This housing forms the chamber of a sink-hung food grinder, 0.7 litre or more, and carries the machine's weight. Heights run from its bottom joint, where a casting offers a 133.4 mm trough mouth, a 140 x 3 mm O-ring in a groove 4 mm wide and deep, and six M4 threads at 80 mm radius. Inside sits a steel ring, 128 mm outside, from -1.5 to 23 mm, with slots up to 15 mm that must discharge outward. A 2 mm toothed ring lies on it. Both have twelve 6 mm notches, 4 mm deep in the lower ring, and share a 10 N m jam. At 103.5 mm a rubber cushion presses on the top, over an 80 x 2.5 mm splash guard. A hanger's two opposite ledges, from 47.7 mm radius outward, lift the housing at 99.5 mm over ramps rising 0.28 per mm, with up to 610 N; its entry is 50.3 mm in radius. The machine's upper shell closes round the housing at 87 mm, with a bore 51 mm in radius; a key on the housing stands in the shell's notch, which is 24 mm wide, reaches 54.9 mm radius and is centred under one lug. Yearly need: 30,000, for hot, greasy water.

Hot water, a complex shape and the hanging load point to injection-moulded PP with 30% glass, in a 3 mm wall.

Behind the ring's slots the bore is 66.5 to 66.7 mm in radius, leaving about 2.6 mm for slurry to fall. Above them it closes to a 64.25 mm seat, where twelve ribs are crushed 0.15 mm by the steel ring and absorb moulding scatter. A shoulder at 25 mm stops the toothed ring. Twelve keys share a jam: 13 N each, about 3 MPa.

A 1.7 mm tongue enters the O-ring groove and squeezes the cord by 23%. Gussets carry the screws' pull across that groove.

Two lugs, 10 mm wide and 4 mm high, reach 50 mm radius. Their lower edges have 2.5 x 0.7 mm lead-ins at the ramps' slope, so load stays off the ends, and their roots are rounded 1 mm. The root is still the weak spot, at an estimated 70 MPa against 80, and needs a locking test. A slide under each lug forms it.

The model, in CadQuery:

```python
"""Hopper."""

import cadquery as cq
from math import asin, copysign, cos, degrees, hypot, radians, sin, tan

DRAFT = 1
DECK_Z = 210  # joint of end bell and hopper
MOUNT_Z = 301.5  # underside of the mounting ring
NECK_Z = 313.5  # top of the hopper
BELL_RIM_R = 76
BOLT_TAB_W = 14
CHAMBER_R = 66.7  # of trough and hopper where they meet: slurry falls freely behind the grind ring
ORING_D = 140
ORING_CORD = 3
GROOVE_W = 4
TONGUE_H = 1.7
ORING_R = (ORING_D + ORING_CORD) / 2
REST_Z = -1.8
BOLT_R = 80
BOLTS = 6
M4_CLEAR = 4.5
RING_R = 62.5
RING_T = 1.5
RING_H = 24.5
RING_Z = REST_Z + 0.3
SLOT_H = 16.5
BREAKER_T = 2
RING_TOP = RING_Z + RING_H
SEAT_R, SEAT_H = RING_R + RING_T + 0.25, RING_TOP + BREAKER_T  # the grind ring is pressed into the hopper and holds the breaker ring against a shoulder
CRUSH_RIBS, CRUSH_AT, CRUSH_R, CRUSH = 12, 5, 1, 0.15  # the seat is clear; the ring grips by crushing these ribs, which take up the moulding's scatter
KEYS, KEY_AT, KEY_W, KEY_H = 12, 15, 6, 4  # keys in the hopper share a jam's torque on both rings
HOPPER_WALL, HOPPER_RIM_T, GUSSET_H, HOPPER_H = 3, 4.5, 16, NECK_Z - DECK_Z
HOPPER = [(69.7, HOPPER_RIM_T), (69.5, 16.5, 2), (67.2, 19, 2), (67.1, SEAT_H + 1.5, 2), (65, SEAT_H + 3.5, 2), (63.5, 52, 15), (50.7, 76, 4), (50.4, 89, 1),
          (46.5, 90.5, 1), (46.3, HOPPER_H)]
GUARD_R = 40
GUARD_T = 2.5
THROAT_R = 35
CATCH_R, CATCH_W, CATCH_AT = 50, 10, -3  # the two lugs that the mounting ring grips
CATCH_LEAD, CATCH_RISE, CATCH_ROOT = 2.5, 0.7, 1  # lead-ins at the ramps' slope keep the load off a lug's ends; its root is rounded
CREST_Z = 8


def revolved(*corners):
    """A closed profile turned about the axis; a third number rounds that corner."""
    sketch = cq.Sketch().face(cq.Wire.makePolygon([cq.Vector(*c[:2]) for c in corners], close=True))
    for c in corners:
        if len(c) > 2:
            sketch = sketch.reset().vertices(cq.selectors.NearestToPointSelector(c[:2])).fillet(c[2])
    return cq.Workplane("XZ").placeSketch(sketch.reset()).revolve(360, (0, 0, 0), (0, 1, 0))


def inner(corners, wall):
    """The other side of a wall that lies to the left of an open profile."""
    points = [cq.Vector(*c[:2]) for c in corners]
    ways = [(b - a).normalized() for a, b in zip(points, points[1:])]
    moved = []
    for corner, point, u, v in zip(corners, points, ways[:1] + ways, ways + ways[-1:]):
        point = point + cq.Vector(0, 0, wall).cross(u + v) * (1 / (1 + u.dot(v)))
        moved.append((point.x, point.y, *[max(r - wall * copysign(1, u.cross(v).z), 0.5) for r in corner[2:]]))
    return moved


def filled(corners):
    """The solid of revolution between an open profile and the axis."""
    return revolved((0, corners[0][1]), *corners, (0, corners[-1][1]))


def polar(body, count, radius=0, start=0):
    """Copies of a body, turned about the axis."""
    return cq.Workplane().polarArray(radius, start, 360, count).eachpoint(lambda loc: body.val().moved(loc))


def rim_outline():
    """The round rim with its bolt tabs."""

    def at(r, angle):
        return r * cos(radians(angle)), r * sin(radians(angle))

    half = BOLT_TAB_W / 2
    root = degrees(asin(half / BELL_RIM_R))  # where a tab leaves the rim
    end_r, end = hypot(BOLT_R, half), degrees(asin(half / hypot(BOLT_R, half)))
    pitch = 360 / BOLTS
    outline = cq.Workplane().moveTo(*at(BELL_RIM_R, -root))
    for i in range(BOLTS):
        a = i * pitch
        outline = (
            outline.lineTo(*at(end_r, a - end))
            .threePointArc(at(BOLT_R + half, a), at(end_r, a + end))
            .lineTo(*at(BELL_RIM_R, a + root))
            .threePointArc(at(BELL_RIM_R, a + pitch / 2), at(BELL_RIM_R, a + pitch - root))
        )
    return outline.close()


lug_z, slot_top, tongue = MOUNT_Z + CREST_Z - DECK_Z, RING_Z + SLOT_H, GROOVE_W / 2 - 0.05
room = inner(HOPPER, HOPPER_WALL)

hopper = rim_outline().extrude(HOPPER_RIM_T, taper=DRAFT).union(filled(HOPPER))

# gussets carry the screws' pull across the seal groove
gussets = (
    cq.Workplane("XY", origin=(0, 0, HOPPER_RIM_T - 0.5))
    .pushPoints([(BOLT_R - 7, y * (BOLT_TAB_W - 2.4) / 2) for y in (-1, 1)])
    .rect(15, 1.7)
    .extrude(GUSSET_H, taper=0.6)
    .intersect(filled([(BOLT_R + 2, HOPPER_RIM_T - 1), (68, GUSSET_H + 1)]))
)
hopper = hopper.union(polar(gussets, BOLTS))

# a lug, its underside with a lead-in at each end
lug_half = CATCH_W / 2 - tan(radians(DRAFT))
slope = CATCH_RISE / (CATCH_LEAD - CATCH_RISE * tan(radians(DRAFT)))
lead_low, lead_high = [slope * (x - lug_half + CATCH_LEAD) for x in (0, CATCH_W)]
leads = (
    cq.Workplane(cq.Plane(origin=(0, CATCH_R - 2.5, lug_z), xDir=(1, 0, 0), normal=(0, -1, -0.02)))
    .polyline([(0, lead_low), (CATCH_W, lead_high), (CATCH_W, 10), (-CATCH_W, 10), (-CATCH_W, lead_high)])
    .close()
    .extrude(10, both=True)
)
lug = (
    revolved((45, lug_z - 0.05), (CATCH_R, lug_z + 0.05), (CATCH_R - 0.1, HOPPER_H), (45, HOPPER_H))
    .intersect(cq.Workplane("XY", origin=(0, 0, lug_z - 1)).rect(CATCH_W, 120).extrude(6, taper=DRAFT))
    .intersect(leads)
)
hopper = hopper.union(polar(lug, 2, start=CATCH_AT))
hopper = (
    hopper.edges()
    .filter(lambda e: lug_z - 1 < e.Center().z < HOPPER_H - 1 and hypot(e.Center().x, e.Center().y) < 47)
    .fillet(CATCH_ROOT)
)

# key in the upper shell's notch
hopper = hopper.union(cq.Workplane("XY", origin=(3, -51.6, 70)).rect(7, 3.6).extrude(17.5, taper=DRAFT))

hopper = hopper.cut(
    filled([(CHAMBER_R, 0), (CHAMBER_R - 0.2, slot_top - 0.5), (SEAT_R, slot_top + 2), (SEAT_R, SEAT_H), (62.05, SEAT_H), *room[5:-1], (43.3, HOPPER_H - 2 * GUARD_T, 1),
            (THROAT_R, HOPPER_H - 2 * GUARD_T), (THROAT_R, HOPPER_H - GUARD_T), (GUARD_R, HOPPER_H - GUARD_T), (GUARD_R + 0.1, HOPPER_H)])
)

half, tip = KEY_W / 2 - 0.05, RING_TOP - KEY_H + 0.3
key = [(half, SEAT_H + 0.5), (half - 0.05, tip + 0.8), (half - 0.6, tip)]  # with a lead-in
key = cq.Workplane("YZ", origin=(RING_R, 0, 0)).polyline(key + [(-y, z) for y, z in key[::-1]]).close().extrude(2.5)
hopper = hopper.union(polar(key, KEYS, start=KEY_AT))

rib = filled([(0.3, slot_top + 2.1), (CRUSH_R, slot_top + 3.5), (CRUSH_R, SEAT_H + 0.5)])
hopper = hopper.union(polar(rib, CRUSH_RIBS, RING_R + RING_T - CRUSH + CRUSH_R, CRUSH_AT))

hopper = hopper.union(
    revolved((ORING_R - tongue - 0.1, 0), (ORING_R - tongue, -TONGUE_H), (ORING_R + tongue, -TONGUE_H), (ORING_R + tongue + 0.1, 0))
)
hopper = hopper.cut(cq.Workplane().polarArray(BOLT_R, 0, 360, BOLTS).circle(M4_CLEAR / 2).extrude(GUSSET_H, both=True))

result = hopper
```
